- The post that a skateboard's steering arm tips on, and that its stiffness is set with.
- Datum: the road-side face of the aluminium baseplate, measured along the post.
- Above the datum: a 9.6 mm hole through 12 mm of metal, opening into a hollow 17 mm wide. The hole leans 14°, and the deck is 9.4 mm straight above its upper end.
- Below the datum: washers, two bushings and the arm's eye, 28.9 mm in all when fitted. The washers have 9.8 mm holes and the bushings 9.7 mm.
- Then a 3/8-24 lock nut 7.1 mm high. Riders tighten it up to two turns (2.1 mm) further, and the post must not turn with it.
- Load: 2.5 kN sideways, 15.7 mm below the datum.
- Damp and road grit.
- 100,000 a year.

Sideways load decides the steel: 2,500 × 15.7 = 39 N·m on a 9.53 mm shank (85 mm³) is about 460 MPa. Bolt steel 23MnB4, hardened to class 10.9, yields at 940. It is cold headed with rolled threads, the quick way to make a plain headed pin, then zinc plated.

Stack and nut need 36.1 mm below the baseplate, so the pin reaches 37 mm and its tip shows 0.9 mm past the nut. The last 14 mm is threaded, which leaves thread for two more turns while the loaded root stays full shank.

Raised splines over 10 mm under the head bite into the hole and hold the pin against the nut; they are drawn as a plain 9.7 mm band. The rest of the shank slips through. The head, 15 mm across and 4.5 high, fits the hollow and stays clear of the deck. Its top edge is rounded by 1 mm.

CAD program (CadQuery, mm):

```python
"""Kingpin."""

import cadquery as cq

INCH = 25.4
BOSS_T = 12
KINGPIN_D = 3 / 8 * INCH
KINGPIN_OUT = 37
HEAD_D, HEAD_H, HEAD_R = 15, 4.5, 1
SPLINE_D = 9.7
SPLINE_L = 10
THREAD_CHAMFER = 0.5

# Raised splines under the head bite into the baseplate and hold it against the nut; drawn as a plain band of half their height
top = cq.Workplane("XY").workplane(offset=BOSS_T)
pin = (
    top.circle(KINGPIN_D / 2)
    .extrude(-BOSS_T - KINGPIN_OUT)
    .faces("<Z")
    .edges()
    .chamfer(THREAD_CHAMFER)
)
spline = top.circle(SPLINE_D / 2).extrude(-SPLINE_L)
head = top.circle(HEAD_D / 2).extrude(HEAD_H).faces(">Z").edges().fillet(HEAD_R)

result = pin.union(spline).union(head)
```
